Cover for a robot's right shoulder, its widest point apart from the arms, and the next to land after them in a sideways fall.

- Datum: middle of a 40 mm block of two servos. x outboard, y rearward, z up.
- Free M2 bosses: on the rear face at x 15.5, y 20.2, z −17; on the outboard face at x 20.2, y 15.5, z 17.
- Arm leads cross the block's top and outboard side, and need 6 mm there. The elbow's lead leaves at the rear.
- The arm turns about x −10, z −10. Its rear cheek starts at y 24.2, with a bearing on that axis; its front horn starts at y −22.7. The nuts on its web pass 54 mm from the axis.
- 1.5 mm brackets cover part of the block's front and rear, out to y ±21.7, and lap onto its outboard side, where their screw heads reach x 22.5. On the rear, a screw head at x 15.5, z −3 reaches y 22.3.
- The block swings beside the torso's side plate, which lies at x −25.2 and has screw heads 1.4 mm proud.
- Fall: up to 5 J for the whole robot, onto carpet.
- 100 a year, painted.

The cap has to fill a narrow, odd-shaped space: over the leads, yet inside the arm's path. Sintered PA12 gives that shape without a mould.

The roof stands about 10 mm above the servos and the flank 9 to 14 mm outside them. With 1.6 mm walls, that leaves the leads nearly 9 mm under the roof. The rear wall ends at y 23.3, which is 0.9 mm short of the arm's cheek. The front is open round the servos. The rear is cut out round the bearing and for the elbow's lead.

Two posts reach the free bosses. Each screw clamps 2 mm of plastic, with its head sunk in a 4.2 mm bore, so nothing stands in the arm's way.

Two ribs, 1.6 mm thick, run from roof and flank toward the servo cases. They are to pass a knock to the block where the thin shell alone would bend onto the leads. The front opening ends the roof rib 0.8 mm above the upper servo, and this gap still leaves the leads about 8 mm. The flank rib runs on past the opening's edge to x 20.5, which is 0.5 mm from the lower servo. Cut off at that edge, it would let the shell bend 3 mm before it bore. The leads on that side pass above and behind it. The 5 J fall is to be tested.

The part in build123d (millimetres):

```python
"""Right shoulder cap. It is built with x outboard and then mirrored, so the finished part's outboard side faces -x."""

from build123d import *

T = 1.52  # bracket sheet
WALL = 1.6  # covers
SERVO_L, SERVO_W = 40, 20
SERVO_END = 10  # axis to the near end
SERVO_MID = SERVO_L / 2 - SERVO_END
SERVO_H = 38
LUG_H = 1.2
HALF = SERVO_H / 2 + LUG_H
LUG_FAR = 25.5
LUG_Y = 7
HORN_UP = 5
HORN_FACE = HALF + HORN_UP
STACK = SERVO_W / 2  # each axis from the block's middle
BLOCK_LUG = LUG_FAR - SERVO_MID
LOW_LUG, HIGH_LUG = STACK - LUG_Y, STACK + LUG_Y
CAP_SEATS = {(BLOCK_LUG, HALF, -HIGH_LUG): (0, 1, 0), (HALF, BLOCK_LUG, HIGH_LUG): (1, 0, 0)}  # a free boss of each servo
CAP_GRIP = 2
CAP_RIB = (3, -16)
CAP_TOP = [(-19.5, 28.5), (2, 30.5), (25, 30.5)]
CAP_SIDE = [(32.5, 5), (34, -20)]
CAP_CROWN, CAP_FALL, CAP_EDGE, CAP_CORNER, CAP_BLEND = 2, 4.5, 6, 12, 4


def outline(*corners, mode=Mode.ADD):
    """A closed outline in the open sketch; a third number rounds its corner."""
    with BuildSketch() as figure:
        Polygon(*[c[:2] for c in corners], align=None)
        for c in corners:
            if len(c) > 2:
                fillet(figure.vertices().sort_by_distance((c[0], c[1], 0))[0], c[2])
    add(figure.sketch, mode=mode)


def panel(u0, u1, v0, v1, radius=0, mode=Mode.ADD):
    rounding = (radius,) if radius else ()
    outline(*[(*c, *rounding) for c in ((u0, v0), (u1, v0), (u1, v1), (u0, v1))], mode=mode)


UPWARD = (Align.CENTER, Align.CENTER, Align.MIN)


def cap_body(inset):
    front, rear = inset - HALF - T, HALF + T + WALL - inset
    with BuildPart() as body:
        for y, drop, fall in ((front, CAP_CROWN + inset, 1 + inset), ((front + rear) / 2, inset, inset), (rear, CAP_CROWN + inset, CAP_FALL + inset)):
            (x0, z0), (x1, z1), (x2, z2) = CAP_TOP
            (x3, z3), (x4, z4) = CAP_SIDE
            inner, corner, tip = (x0 - inset, z0 - fall), (x2 - drop, z2 - fall), (x4 - drop, z4 - inset)
            with BuildSketch(Plane.XZ.offset(-y)):
                with BuildLine():
                    ThreePointArc(inner, (x1, z1 - drop), corner)
                    ThreePointArc(corner, (x3 - drop, z3), tip)
                    Polyline(tip, (inner[0], tip[1]), inner)
                make_face()
        loft()
        ends = body.faces().filter_by(Plane.XZ).edges()
        fillet([e for e in ends if e.center().X > x0 + 1 and e.center().Z > z4 + 1], CAP_EDGE - inset)
        fillet(body.edges().sort_by_distance((x2, 0, z2))[0], CAP_BLEND - inset)  # crown into flank
    return body.part


def make_left_shoulder_cap():
    edge, top, (inner, _), (tip_x, tip_z) = HALF + 2.8, SERVO_W + 0.8, CAP_TOP[0], CAP_SIDE[-1]
    below = [(edge, top, 2), (edge, tip_z + 8, 2), (tip_x + 2, tip_z - 1.5), (inner - 3, tip_z - 1.5)]
    seats = [Plane(at, z_dir=way).location for at, way in CAP_SEATS.items()]
    with BuildPart() as cap:
        add(cap_body(0))
        with BuildPart(mode=Mode.SUBTRACT):
            add(cap_body(WALL))
            with Locations((*CAP_RIB, SERVO_W)):  # ribs pass a fall's knock on to the servo
                Box(22, WALL, 15, align=UPWARD, mode=Mode.SUBTRACT)
            with Locations((SERVO_L / 2, -8, -STACK)):
                Box(20, WALL, 16, align=(Align.MIN, Align.CENTER, Align.CENTER), mode=Mode.SUBTRACT)
            with Locations(*seats):
                Cylinder(3.4, 20, align=UPWARD, mode=Mode.SUBTRACT)
        with BuildSketch():  # the inner corners are round in plan
            panel(inner + 0.1, 2 * tip_x, -HORN_FACE, HORN_FACE, CAP_CORNER)
        extrude(amount=2 * HALF, both=True, mode=Mode.INTERSECT)
        with BuildSketch(Plane.XZ):  # the front is open round the servos; this also shortens both ribs
            outline((inner - 3, top + 4), (inner + 8, top, 8), *below)
        extrude(amount=2 * HALF, mode=Mode.SUBTRACT)
        with Locations((SERVO_L / 2 + 0.5, -8, 8 - STACK)):  # the flank's rib runs on, to 0.5 mm from the lower servo
            Box(4, WALL, 10, align=(Align.MIN, Align.CENTER, Align.MAX))
        with BuildSketch(Plane.XZ):  # the back clears the idler and a screw's head, and lets the elbow's lead out
            outline((inner - 3, top + 2.5), (-9.5, top + 2.5, 2), (-9.5, 12, 3), (11, 12, 6), (BLOCK_LUG + 2.5, 0, 4),
                    (BLOCK_LUG + 2.5, -LOW_LUG - 2, 2), (11, -12, 2), (11, tip_z - 1.5), below[-1])
        extrude(amount=-2 * HALF, mode=Mode.SUBTRACT)
        with Locations(*seats):
            Cylinder(1.2, 2 * CAP_GRIP, mode=Mode.SUBTRACT)
            with Locations((0, 0, CAP_GRIP)):
                Cylinder(2.1, 20, align=UPWARD, mode=Mode.SUBTRACT)
    return cap.part


piece = make_left_shoulder_cap()

with BuildPart() as mirrored:
    add(mirror(piece, Plane.YZ, mode=Mode.PRIVATE))

result = mirrored.part
```
